Stray light in a spectrophotometer must stay below 0.1 %, so this part walls in the grating and its two mirrors on a flat bench, under a separate lid, and lets no light pass straight between the mirrors; 1,200 are needed a year. In mm, with x from the slits, y from the grating's axis and z from the bench, the mirrors stand at x 197.5, y ±55, and the contents reach from x -20 to 240 and y -93 to 86, up to 75 high. Bench and lid both have screw holes at x -25 and 247 on y -95 and 89, and at (150, 0), for M4 below and M3 above; two light tubes sit in this part by spigots of 15.9 diameter that run from x -33 to -26 at y ±55, z 55, and a cable bush for a 10 mm hole sits in the wall at y 96, x 100, z 48.

Four walls and a partition without seams keep light out best, so the box is one gravity die casting in A356, machined on both rims and painted black. It has no floor or roof, since bench and lid close it. At 82 mm high it clears the contents by 7 mm.

The walls taper by 1.5° both ways from mid-height, from 7 mm there to about 5 mm at the rims, so each mould half draws freely. The inside corners have a radius of about 17 mm. Without it the corner screws would miss the metal; with it, about 2.5 mm remains round the M4 threads.

A partition runs from x 150 to the end wall, between the mirrors. Its free end thickens to a boss for the fifth screw, which clamps lid and bench there too.

The ports are 16 mm for the 15.9 mm spigots. Four lugs inside, at mid-height, let the casting be bolted down for machining without clamps squeezing its walls.

CAD program (build123d, mm):

```python
"""Monochromator box. Here y is 255 more than in the brief: the grating's axis stands at y 255."""

from math import radians, tan
from build123d import *

BEAM = 55
EXIT_Y = 200
ENTRANCE_Y = 310
GRATING = (35, 255)
BOX_X, BOX_Y, BOX_H, BOX_WALL, BAFFLE_X = (-32, 254), (153, 351), 82, 5, 150
BOX_SCREWS = [(x, y) for x in (BOX_X[0] + 7, BOX_X[1] - 7) for y in (BOX_Y[0] + 7, BOX_Y[1] - 7)] + [(BAFFLE_X, GRATING[1])]
BOX_LUGS = [(x, y) for x in (70, 170) for y in (BOX_Y[0] + 13, BOX_Y[1] - 13)]  # the casting is bolted down by these to be machined
TUBE_PORT = 16
LEAD_HOLE = (100, 48)
COARSE = {2: 0.4, 3: 0.5, 4: 0.7, 5: 0.8, 6: 1}
X, Y, Z = Vector(1, 0, 0), Vector(0, 1, 0), Vector(0, 0, 1)
CUT = Mode.SUBTRACT
UP, DOWN = (Align.CENTER, Align.CENTER, Align.MIN), (Align.CENTER, Align.CENTER, Align.MAX)
FLIP = Rot(180, 0, 0)


def facing(way, x=0, y=0, z=0):
    """A place whose z points the given level way, and whose y points up."""
    return Plane((x, y, z), Z.cross(way), way).location


def spots(points, z=0, on=(Location(),), flip=False):
    """Places at points, at height z, in each of the frames."""
    return [frame * Pos(*tuple(p)[:2], z) * (FLIP if flip else Pos()) for frame in on for p in points]


def boss(d, z0, z1, points, draft=0.5, mode=Mode.ADD):
    """A drafted round, d across at z0."""
    with Locations(*spots(points, z0, flip=z1 < z0)):
        Cone(d / 2, d / 2 + abs(z1 - z0) * tan(radians(draft)), abs(z1 - z0), align=UP, mode=mode)


def drill(d, depth, *places):
    with Locations(*places):
        Cylinder(d / 2, depth, align=DOWN, mode=CUT)


def tap(d, depth, *places):
    """A blind metric thread over its deeper core hole."""
    drill(d, depth, *places)
    drill(d - COARSE[d], depth + 3 * COARSE[d], *places)


def drafted(x, y, z0, z1, draft, r=0):
    """A block that has the given sizes at z0, and narrows toward z1."""
    with BuildPart() as part:
        for z, less in ((z0, 0), (z1, abs(z1 - z0) * tan(radians(draft)))):
            with BuildSketch(Plane((sum(x) / 2, sum(y) / 2, z))) as plan:
                Rectangle(x[1] - x[0] - 2 * less, y[1] - y[0] - 2 * less)
                if r:
                    fillet(plan.vertices(), r - less)
        loft(ruled=True)
    return part.part


def about(middle, width):
    return middle - width / 2, middle + width / 2


def inset(span, by):
    return span[0] + by, span[1] - by


def box_casting(stock=0):
    with BuildPart() as part:
        for end in (-stock, BOX_H + stock):
            add(drafted(inset(BOX_X, -1), inset(BOX_Y, -1), BOX_H / 2, end, 1.5, 6))
            add(drafted(inset(BOX_X, BOX_WALL + 1), inset(BOX_Y, BOX_WALL + 1), BOX_H / 2, end, -1.5, 17), mode=CUT)
            add(drafted((BAFFLE_X, BOX_X[1] - 2), about(GRATING[1], BOX_WALL + 2), BOX_H / 2, end, 1.5))
            boss(12, BOX_H / 2, end, BOX_SCREWS[-1:], -1.5)
        for end in about(BOX_H / 2, 6):
            boss(19, BOX_H / 2, end, BOX_LUGS, -5)
            boss(6.5, BOX_H / 2, end, BOX_LUGS, 5, CUT)
            fillet([e for e in part.edges() if abs((e @ 0.5).Z - end) < 0.01 and e.geom_type != GeomType.CIRCLE], 1.5)
        fillet([e for e in part.edges() if abs((e % 0).Z) > 0.9 and e.distance_to((BOX_X[1] - BOX_WALL, GRATING[1], BOX_H / 2)) < BOX_WALL], 2)
    return part.part


with BuildPart() as box:
    add(box_casting())
    tap(3, 10, *spots(BOX_SCREWS, BOX_H))
    tap(4, 10, *spots(BOX_SCREWS, flip=True))
    drill(TUBE_PORT, 12, *[facing(-X, BOX_X[0] - 2, y, BEAM) for y in (ENTRANCE_Y, EXIT_Y)])
    drill(10, 12, facing(Y, LEAD_HOLE[0], BOX_Y[1] + 2, LEAD_HOLE[1]))

result = box.part
```
